Please design a stopper for the filling and bleeding ports of a soft hydraulic tail. It closes a 4.1 mm round port in a silicone wall 4.5 mm thick. The outer 1.2 mm of that wall is a recess 6.8 mm across, and the port has a 0.5 mm lead-in at the recess floor. These depths hold at the two ports in the tail's flat root. At the four in its edges the outside slopes, and on the port's axis the wall is 4.0 mm thick and the recess 0.7 mm deep. Behind the wall is an open chamber.

The liquid is a zinc-iodide solution at 0.2 bar, with peaks of 0.4, and sea water is outside. The stopper goes in by hand while the port is wet, so don't count on adhesive. Nothing should stick out of the tail. Each fish has six ports to close, and we need 12 stoppers a year.

With no adhesive, the seal has to come from squeeze and the hold from shape. I mould the stopper in silicone of Shore 70 A, much harder than a soft tail wall, so that the wall stretches round it and the stopper keeps its form.

The shank is 4.8 mm in a 4.1 mm port, a stretch of 17%. I estimate that this seals to 0.6 bar, above the 0.4 peak; it needs a test. The shank is 3.3 mm long, as is every port from the recess floor to the chamber, and behind it a 5.5 mm barb stands 0.35 mm proud of the stretched port all round. From there it tapers to 3.5 mm, which starts easily in the wet hole.

The head is 6.5 mm across and 1.2 thick, so it can't be pushed through, and at the root it fills the recess flush. At the four edge ports the sloping wall alone would leave it standing out 0.5 mm on its axis and up to 0.9 mm at one edge. So I ask the tail's designer to thicken the wall round each of these ports to a flat face 8 mm across, square to the port and 4.5 mm from the chamber on its axis. That makes the recess the full 1.2 mm deep, and the same stopper then lies flush at all six ports. This must be done before the tail is moulded: the tail as it stands lacks these faces, and in it the stopper still sticks out at those four ports.

The part in build123d (millimetres):

```python
"""Bleed plug."""

from build123d import *

RIM = 3.5  # with LEDGE, the thickness of the port's wall
LEDGE = 1
PLUG_HEAD, PLUG_D, PLUG_BARB, PLUG_TIP, PLUG_L = (6.5, 1.2), 4.8, 5.5, 3.5, 7

(across, high), wall = PLUG_HEAD, RIM + LEDGE
with BuildPart() as plug:
    with BuildSketch(Plane.XZ):
        Polygon((0, 0), (across / 2, 0), (across / 2, high), (PLUG_D / 2, high), (PLUG_D / 2, wall), (PLUG_BARB / 2, wall), (PLUG_TIP / 2, PLUG_L), (0, PLUG_L), align=None)
    revolve()

result = plug.part
```
